An oven door stands and turns on this pivot. Heights are from the top of the lower hinge plate, which is 4 thick with a 6.2 hole.

The door has a bronze bush of 10 bore that reaches from 1 to 10 above the plate; its flange, 16 across, faces down and carries the weight. The door is lowered on from above. Under the plate there is room for an M6 washer 1.6 thick, a nut 5.2 high and a dome nut with 7.2 of depth, which covers the end. The fitter can reach the pivot only from above while he tightens them.

The door weighs 7.5 kg. When somebody pushes the fully open door against its stop, the bush presses sideways with 1.65 kN, at about 5.5 above the plate. It swings through 180 degrees by hand, unlubricated. Yearly need: 2,000.

The sideways push decides this one. 1.65 kN at 5.5 mm is 9 N m, which a 9.8 mm pin bears at about 98 MPa. An M6 stud alone could not, so a collar 16 across and 1 thick sits on the plate. With the nut clamping at some 4 kN, the collar's 8 mm radius resists up to 32 N m before it tips.

The same collar fills the gap below the bush's flange and carries the door. The pin runs in the bush with 0.2 play. It is 12 high, 2 more than the bush, and chamfered 0.7 so the door finds it on the way down.

The stud is 17 long: plate, washer and nut take 10.8, and 6.2 is left for the dome nut. A slot 1.5 wide and deep across the top takes a screwdriver, which holds the pin while the nuts go on. It is turned in 303 stainless, and the slot is milled.

CAD program (OpenSCAD, mm):

```openscad
// Lower pin. Its collar stands on the hinge plate and carries the door. A screwdriver in its slot holds it while the M6 nuts go on.

$fn = 96;

PIVOT_D = 10;
PIVOT_PLAY = 0.2;
PIN_SLOT = 1.5;
LOWER_PIN_L = 12;
PIN_STUD_D = 6;
PIN_STUD_L = 17;
PIN_COLLAR = [16, 1];
PIN_CHAMFER = 0.7;
eps = 0.01;

module lower_pin_blank() {
    pin_r = (PIVOT_D - PIVOT_PLAY) / 2;
    stud_r = PIN_STUD_D / 2;
    collar_r = PIN_COLLAR[0] / 2;

    rotate_extrude()
        polygon([
            [0, -PIN_STUD_L],
            [stud_r - PIN_CHAMFER, -PIN_STUD_L],
            [stud_r, -PIN_STUD_L + PIN_CHAMFER],
            [stud_r, 0],
            [collar_r, 0],
            [collar_r, PIN_COLLAR[1]],
            [pin_r, PIN_COLLAR[1]],
            [pin_r, LOWER_PIN_L - PIN_CHAMFER],
            [pin_r - PIN_CHAMFER, LOWER_PIN_L],
            [0, LOWER_PIN_L]
        ]);
}

difference() {
    lower_pin_blank();
    translate([-PIVOT_D / 2, -PIN_SLOT / 2, LOWER_PIN_L - PIN_SLOT])
        cube([PIVOT_D, PIN_SLOT, PIN_SLOT + eps]);
}
```
